A pool cleaning robot has a shallow bay in its belly, and this part closes it flush while leaving two charging contacts open to pins from below. The bay measures 291.4 x 82.6 mm and is 6.5 mm deep, with a 1 mm radius round its roof. From the bay's centre (x across, y to the rear, heights above the belly's surface), the roof has pilot holes for 3.5 mm tapping screws, with heads 2.9 high, at x ±139, y -23 and 33; a boss for a 2.9 mm screw, head 2.4 high, ends 5 mm up at x 0, y -23; the contacts, 7 mm across, end 2 mm up at x ±19, y -23; and screw heads at x ±95, y -25 and 31 hang down to 3.6 mm. It lives in chlorinated water, carries no working load, and 20,000 are needed a year.

The part is a thin tray that must lie flush, so I mould it in ABS, which stands pool water. It measures 290.6 x 82 mm, which leaves 0.4 mm at each end and 0.3 mm along each side. A 0.7 mm chamfer clears the radius in the bay.

The floor is 2.2 mm thick, so the screw heads above it have 1.4 mm of air. At the four corners the seats are sunk 3.5 mm: the heads lie 0.6 mm inside the belly, and 3 mm of plastic stays under them.

Round the contacts the floor steps up by 3 mm into a recess. Its 2 mm floor rests on the middle boss, and the contacts stand 1 mm out of it through 7.6 mm holes. They stay 2 mm inside the belly, where flat ground can't rub them, and the middle screw's head is sunk there too.

The part in build123d (millimetres):

```python
"""Bottom cover. Here the bay's centre lies at x = 0, y = -33, and the belly's surface at z = 13."""

import math
from build123d import *

DRAFT = 1
SMALL = (2.3, 3.2, 7)
MEDIUM = (2.8, 3.8, 8)
BELLY = 13
CHEEK_X = 146
HATCH_FRONT, HATCH_REAR, HATCH_ROOF, HATCH_SEAT = -74, 8, 19.5, 16.5
HATCH_SCREWS = ((139, -56), (139, 0))
CONTACT_X = 19
CONTACT_Y = -56
UP = (0, 0, 1)


def slope(angle):
    return math.tan(math.radians(angle))


def pair(*solids):
    """The solids and their mirror images on the other side."""
    return [*solids, *(s.mirror(Plane.YZ) for s in solids)]


def mirrored(places):
    """Places on the right, and those that answer them on the left."""
    return [*places, *((-p[0], *p[1:]) for p in places if p[0])]


def peg(at, way, d, length, draft=DRAFT):
    """A round pin, d across where it starts, that narrows along its way; a negative draft widens it."""
    plane = Plane(at, z_dir=way)
    return Solid.make_cone(d / 2, d / 2 - length * slope(draft), length, plane) if draft else Solid.make_cylinder(d / 2, length, plane)


def frame(x0, x1, y0, y1, z, r=0):
    """A rectangle at height z, with corners of radius r."""
    wire = Wire.make_polygon([(x0, y0, z), (x1, y0, z), (x1, y1, z), (x0, y1, z)])
    return Face(wire).fillet_2d(r, wire.vertices()).outer_wire() if r else wire


def block(x0, x1, y0, y1, z0, z1, r=0, draft=DRAFT):
    """A box that has the given plan at z0, and narrows toward z1; a negative draft widens it."""
    k = abs(z1 - z0) * slope(draft)
    return Solid.make_loft([frame(x0, x1, y0, y1, z0, r), frame(x0 + k, x1 - k, y0 + k, y1 - k, z1, r and max(r - k, 0.2))], ruled=True)


def contact_well(grow, z, depth):
    """The recess in the bottom cover that holds the charging contacts."""
    with BuildPart() as well:
        with BuildSketch(Plane((0, CONTACT_Y, z))) as shape:
            Polygon((-31, -8), (31, -8), (31, 11), (26, 11), (14, 5), (-14, 5), (-26, 11), (-31, 11), align=None)
            fillet(shape.vertices(), 2.5)
            offset(amount=grow - 1)
        extrude(amount=depth)
    return well.part


def screw_seat(x, y, grow, z0, z1, draft=DRAFT):
    return block(x - 5 - grow, CHEEK_X + 7, y - 5.2 - grow, y + 5.2 + grow, z0, z1, 5 + grow, draft)


half, top = CHEEK_X - 0.7, BELLY + 2.2
with BuildPart() as room:
    add(block(-half + 2, half - 2, HATCH_FRONT + 2, HATCH_REAR - 2, HATCH_ROOF + 1, top, 1))
    add(pair(*(screw_seat(x, y, 2, BELLY, HATCH_ROOF + 2) for x, y in HATCH_SCREWS), block(half - 9, half + 2, -42, -18, BELLY, HATCH_ROOF + 2, 2),
             block(113.5, 122.5, -44, HATCH_REAR, BELLY, top + 1.5)), mode=Mode.SUBTRACT)
    add(contact_well(2, BELLY, 5), mode=Mode.SUBTRACT)
with BuildPart() as cover:
    add(block(-half, half, HATCH_FRONT, HATCH_REAR, BELLY, HATCH_ROOF, 1))
    chamfer(cover.edges().group_by(Axis.Z)[-1], 0.7)  # it clears the round corner of its bay
    add(room.part, mode=Mode.SUBTRACT)
    add(pair(*(screw_seat(x, y, 0, BELLY - 1, HATCH_SEAT) for x, y in HATCH_SCREWS), block(half - 7, half + 4, -40, -20, BELLY - 1, HATCH_ROOF + 1, 1),
             block(116, 120, -42, HATCH_REAR + 2, BELLY - 1, BELLY + 1.5)), mode=Mode.SUBTRACT)
    add(contact_well(0, BELLY, 3), mode=Mode.SUBTRACT)
    # A rib on each side of the middle screw, and a tab in each notch
    add(pair(block(5.5, 7, CONTACT_Y - 8, CONTACT_Y + 5, BELLY + 3.5, BELLY + 1), block(half - 8, half - 1.2, -38.5, -21.5, HATCH_ROOF, HATCH_ROOF - 1.8),
             block(half - 3, half - 1.2, -38.5, -21.5, HATCH_ROOF, BELLY + 1)))
    holes = [(x, y, MEDIUM[1]) for x, y in mirrored(HATCH_SCREWS)] + [(0, CONTACT_Y, SMALL[1]), (-CONTACT_X, CONTACT_Y, 7.6), (CONTACT_X, CONTACT_Y, 7.6)]
    add([peg((x, y, BELLY), UP, d, 8, 0) for x, y, d in holes], mode=Mode.SUBTRACT)

result = cover.part
```
